A gear has to idle on a hexagonal shaft that turns at a different speed, so something round must come between them. That is this part, in a toy car's gearbox.

The steel shaft is 3 mm across flats and 3.46 mm over its corners. The gear has a 4.25 mm bore and is 5.8 mm long. Along the shaft, a bush with a 4.5 mm end face stops 6.7 mm short of the next gear's hub. This part fills that distance, keeps the idling gear off the bush, and leaves it free to turn. The gear runs at up to 520 rpm and the shaft at about 52. The teeth push on the gear with up to about 10 N. It runs dry. The builder slips it on by hand. Yearly need: 100,000.

Between the shaft's corners and the gear's bore there are only (4.25 − 3.46) / 2 = 0.39 mm, and that has to hold two clearances and a wall. I use a 3.52 mm bore and a 4.1 mm outside diameter. The wall is then 0.29 mm, the gear has 0.15 mm of play, and the sleeve slips over the corners by hand.

A wall that thin should be metal, and brass runs well against a plastic gear without grease. Brass C260 is also ductile enough to be cold formed: a flanged cup is extruded and its floor pierced out.

The flange is 5.4 mm across and 0.5 mm thick, and keeps the gear off the bush. The barrel is 6.2 mm long. With the flange it fills the 6.7 mm, and the gear keeps 0.4 mm of end play.

The part in CadQuery (millimetres):

```python
"""Sleeve."""

import cadquery as cq

GEAR_FACE = 2.5
GEAR_GAP = 0.5
FIRST_Y = 0.3
SECOND_Y = FIRST_Y + GEAR_FACE + GEAR_GAP
FINAL_Y = SECOND_Y + GEAR_FACE + GEAR_GAP
SLEEVE_D, SLEEVE_BORE, SLEEVE_FLANGE_D, SLEEVE_FLANGE, SLEEVE_PLAY = 4.1, 3.52, 5.4, 0.5, 0.2  # it slips over the hexagon's corners
SLEEVE_Y = FIRST_Y - SLEEVE_PLAY
SLEEVE_L = FINAL_Y - SLEEVE_Y

flange = cq.Workplane("XY").circle(SLEEVE_FLANGE_D / 2).extrude(-SLEEVE_FLANGE)

result = (
    cq.Workplane("XY")
    .circle(SLEEVE_D / 2)
    .extrude(SLEEVE_L)
    .union(flange)
    .faces(">Z")
    .workplane()
    .hole(SLEEVE_BORE)
)
```
